Where the palletizer's column meets its foot plate, each side needs two braces, and they also have to hold up a sheet cover. Use the corner between column wall and foot plate as datum. The arm loads the column sideways with 2.0 kN m, about 6.3 kN in each side wall, shared by that side's two braces.

M16 bolts with 24 mm heads stand in the foot plate, 27 mm out from the column; the nearest is 25 mm from the brace's middle plane. The cover's lid has its underside 93 mm up, and its outer flange has its inner face 48 mm out, with a 2 mm bend radius between them. One M5 screw comes down through the lid, 25 mm out. Column and foot are weldable mild steel. That makes 480 a year.

A flat plate welded along both edges does this job, so it's laser-cut from the same mild steel as its neighbours.

It is 93 mm high, so the lid rests on its top edge, and 45 mm deep, which leaves 3 mm to the cover's flange. The outer top corner is rounded by 5 mm to stay clear of the cover's bend. A triangle would brace as well but would leave nothing under the lid's screw.

The lid's screw sets the thickness: an M5 thread in the edge of a 10 mm plate keeps 2.5 mm of steel on each side. The thread is 10 mm deep. Strength isn't critical: half of 6.3 kN over 93 × 10 mm is 3.4 MPa. The plate also leaves 8 mm to the nearest bolt head.

The model, in build123d:

```python
"""Gusset."""

import math
from build123d import *

def tan(degrees):
    return math.tan(math.radians(degrees))


def sites(face, level, spots=((0, 0),)):
    """Places on the face that looks toward "+x" ... "-z", their z pointing out of it. A spot gives the two other coordinates."""
    k = "xyz".index(face[1])
    normal = [int(face[0] + "1") * (i == k) for i in range(3)]
    return [Location(Plane((*spot[:k], level, *spot[k:]), (k > 0, k == 0, 0), normal)) for spot in spots]


PITCH = {3: 0.5, 4: 0.7, 5: 0.8, 6: 1, 8: 1.25, 10: 1.5, 12: 1.75, 16: 2, 24: 3}
GUSSET_W = 45
GUSSET_T = 10
GUSSET_SCREW_X = 25
COVER_H = 95
SHEET_T = 2
DOWNWARD = (Align.CENTER, Align.CENTER, Align.MAX)
CUT = Mode.SUBTRACT


def drill(places, d, depth):
    with Locations(*places):
        Cylinder(d / 2, depth, align=DOWNWARD, mode=CUT)


def tap_blind(places, size, depth):
    """A blind thread, its core hole three pitches deeper and ending in the drill's point."""
    core, deep = size - PITCH[size], depth + 3 * PITCH[size]
    drill(places, size, depth)
    drill(places, core, deep)
    with Locations(*places), Locations((0, 0, -deep)):
        Cone(0, core / 2, core / 2 / tan(59), align=DOWNWARD, mode=CUT)


def rounded(plane, corners):
    """An outline whose corners are (u, v) or (u, v, radius)."""
    with BuildSketch(plane) as outline:
        Polygon(*[corner[:2] for corner in corners], align=None)
        for u, v, *radius in corners:
            if radius:
                fillet(outline.vertices().sort_by_distance((u, v, 0))[0], radius[0])
    return outline.sketch


top = COVER_H - SHEET_T
with BuildPart() as gusset:
    extrude(rounded(Plane.XZ, [(0, 0), (GUSSET_W, 0), (GUSSET_W, top, 5), (0, top)]), GUSSET_T / 2, both=True)
    tap_blind(sites("+z", top, [(GUSSET_SCREW_X, 0)]), 5, 10)

result = gusset.part
```
